The right hip of a small walking robot needs a link between its roll servo's horn and the holder of its pitch servo. Take sizes from the pitch axis in the leg's middle plane.

The holder's front face is 12 mm forward and its floor 7.9 mm down. It has 1.6 mm pilots 8.8 mm inward and 1.2 mm outward, 3.1 mm up, and a keyway 1.2 mm deep from 0.9 to 6.6 mm inward, 0.2 mm up to 3 mm down. The roll axis runs fore and aft, 20.5 mm up and 5 mm inward. Its horn has a 7 mm hub and an 11 mm arm pointing down, which lies 9.5 to 11.3 mm forward.

The thigh swings 60 degrees forward, and its flat top passes 16.8 mm from the pitch axis. The chest cover hangs 17.5 mm forward. The roll servo gives 0.17 N m for long and stalls at 0.52. We need 20 a year.

All the roll torque passes through this plate. At the horn a recess 1.8 mm deep fits the 11 mm arm, and at stall the arm's tip presses with 0.52 / 0.011 = 47 N. At the holder the screws are 10 mm apart, so the torque that the servo gives for long loads them with 0.17 / 0.010 = 17 N each. A 1 mm key in the holder's keyway shares that.

The plate is 3 mm thick. A pad and a rib, 2.5 mm thick, bring it back to the horn. The horn screw has 1.4 mm under its head and is sunk, and the plate screws' heads end 16.7 mm forward, clear of the chest cover.

A lip reaches 5 mm under the holder's floor and backs the screws when someone lifts the robot and the leg hangs. Its corner is cut to 16.4 mm from the pitch axis, so the thigh passes by 0.4 mm.

It is a PLA print on its front face, with the layers in the plane of the torque. The lip's front rises only 1.2 mm from the bed in its first 4.3 mm, so it is printed on support there; without it the corner sags into the thigh's 0.4 mm.

CAD program (build123d, mm):

```python
"""Hip front plate right."""

import math
from functools import cache
from build123d import *

ROLL_Y = 5.5
ROLL_TO_PITCH, LEG_OFFSET = 20.5, 5  # from a roll axis to its pitch axis, and to the leg's middle plane
FIT = 0.2
CLEAR = 2.3
HEAD_ROOM = 4.4
SERVO_W = 12.2
HORN_D, HORN_REACH, HORN_TIP_D, HORN_FOOT, HORN_TOP = 7, 11, 3.6, 12.2, 16.8
FORK = 15
HORN_SCREW_SEAT = 18.2
POCKET_W = SERVO_W / 2 + FIT
GIMBAL_FRONT = -12
GIMBAL_FLOOR = -7.9
PLATE_T, PLATE_W, PLATE_BEVEL, PLATE_PAD_D = 3, 13.2, 3.4, 15
PLATE_SCREW_X, PLATE_SCREW_Z = (-8.8, 1.2), 3.1
PLATE_TIP_R = PLATE_W - LEG_OFFSET
PLATE_KEY = (-6.5, -1, 3, 6)  # x from, to; distance from the screws' row, from, to
HIP_LIP = [(-15, -4.5), (-13.8, -8.8), (-9.5, -11.6), (-7, -11.6), (-7, -8.1), (-12, -8.1), (-12, -4.5)]
ADD = Mode.ADD
CUT = Mode.SUBTRACT
X, Y, Z = Vector(1, 0, 0), Vector(0, 1, 0), Vector(0, 0, 1)
HERE = Location()


def on(origin, z, x=None, side=1):
    """A frame at origin with its z and x along the given ways; side = -1 gives it for the right limb."""
    flip = lambda v: Vector(side * Vector(v).X, Vector(v).Y, Vector(v).Z)
    way = flip(z).normalized()
    across = flip(x if x is not None else (Y if abs(way.X) > 0.9 else X))
    return Location(Plane(flip(origin), across - way * across.dot(way), way))


def block(x0, x1, y0, y1, z0, z1, mode=ADD, at=HERE):
    with Locations(at * Pos((x0 + x1) / 2, (y0 + y1) / 2, (z0 + z1) / 2)):
        Box(abs(x1 - x0), abs(y1 - y0), abs(z1 - z0), mode=mode)


def outline(points, plane=Plane.XY):
    with BuildSketch(plane) as sketch:
        with BuildLine():
            Polyline(*points, close=True)
        make_face()
    return sketch.sketch


def prism(axis, points, start, end, mode=ADD):
    """An outline drawn out along an axis; its points are (y, z) along x, (x, z) along y and (x, y) along z."""
    plane, way = {"x": (Plane.YZ.offset(start), X), "y": (Plane.XZ.offset(-start), Y), "z": (Plane.XY.offset(start), Z)}[axis]
    extrude(outline(points, plane), amount=end - start, dir=way, mode=mode)


def rod(at, d, z0, z1, mode=ADD):
    with Locations(at * Pos(0, 0, (z0 + z1) / 2)):
        Cylinder(d / 2, abs(z1 - z0), mode=mode)


def screw_way(seat, grip, well=0):
    """The clearance hole under a screw's head, and the well in which the head lies."""
    rod(seat, CLEAR, -grip, 0, CUT)
    if well:
        rod(seat, HEAD_ROOM, 0, well, CUT)


def horn_outline(grow=0):
    with BuildSketch() as arm:
        Circle(HORN_D / 2 + grow)
        with Locations((HORN_REACH, 0)):
            Circle(HORN_TIP_D / 2 + grow)
        root, tip = 2.7 + grow, HORN_TIP_D / 2 + grow
        Polygon((0, -root), (HORN_REACH, -tip), (HORN_REACH, tip), (0, root), align=None)
    return arm.sketch


def horn_seat(at, well_d=HEAD_ROOM + FIT):
    """The recess that keys a link to its horn, and the way for the horn screw."""
    extrude(at * Pos(0, 0, HORN_TOP) * horn_outline(0.1), amount=HORN_TOP - HORN_FOOT + 0.4, dir=-Plane(at).z_dir, mode=CUT)
    rod(at, CLEAR, HORN_TOP, HORN_SCREW_SEAT, CUT)
    rod(at, well_d, HORN_SCREW_SEAT, HORN_SCREW_SEAT + 6, CUT)


ROLL_HORN = ((-LEG_OFFSET, ROLL_Y, ROLL_TO_PITCH), -Y, -Z)
FRONT_PLATE_SCREWS = [((x, GIMBAL_FRONT - PLATE_T, PLATE_SCREW_Z), -Y) for x in PLATE_SCREW_X]


def plate_key(y0, y1, row, grow=0, mode=ADD):
    x0, x1, near, far = PLATE_KEY
    way = -math.copysign(1, row)
    block(x0 - grow, x1 + grow, y0, y1, row + way * (near - grow), row + way * (far + grow), mode)


def gimbal_plate(inner, way, edge, tip_r):
    """A plate on the holder's end face y = inner, its outer face toward way, with a pad round the roll axis."""
    outer, axis = inner + way * PLATE_T, on((-LEG_OFFSET, 0, ROLL_TO_PITCH), Y)
    prism("y", [(-PLATE_W, GIMBAL_FLOOR), (PLATE_W, GIMBAL_FLOOR), (PLATE_W, 6.3), *edge, (-LEG_OFFSET, ROLL_TO_PITCH), (-PLATE_W, ROLL_TO_PITCH)], inner, outer)
    rod(axis, 2 * tip_r, inner, outer)
    prism("x", [(inner + way * 0.6, GIMBAL_FLOOR), (outer, GIMBAL_FLOOR), (outer, GIMBAL_FLOOR + PLATE_BEVEL)], -PLATE_W, PLATE_W, CUT)
    rod(axis, PLATE_PAD_D, ROLL_Y + way * FORK, inner)


@cache
def make_ankle_front_plate_right():
    with BuildPart() as plate:
        gimbal_plate(GIMBAL_FRONT, -1, [(6.4, 16), (2.2, 18.6)], PLATE_TIP_R)
        block(-LEG_OFFSET - 4.2, -LEG_OFFSET + 4.2, GIMBAL_FRONT, ROLL_Y - FORK, POCKET_W + FIT, ROLL_TO_PITCH)
        plate_key(GIMBAL_FRONT, GIMBAL_FRONT + 1, PLATE_SCREW_Z)
        horn_seat(on(*ROLL_HORN))
        for seat in FRONT_PLATE_SCREWS:
            screw_way(on(*seat), PLATE_T)
    return plate.part


@cache
def make_hip_front_plate_left():
    with BuildPart() as plate:
        add(make_ankle_front_plate_right())
        prism("x", HIP_LIP, -PLATE_W, PLATE_W)  # the lip wraps under the holder
    return plate.part


left = make_hip_front_plate_left()

with BuildPart() as right:
    mirror(left, Plane.YZ)

result = right.part
```
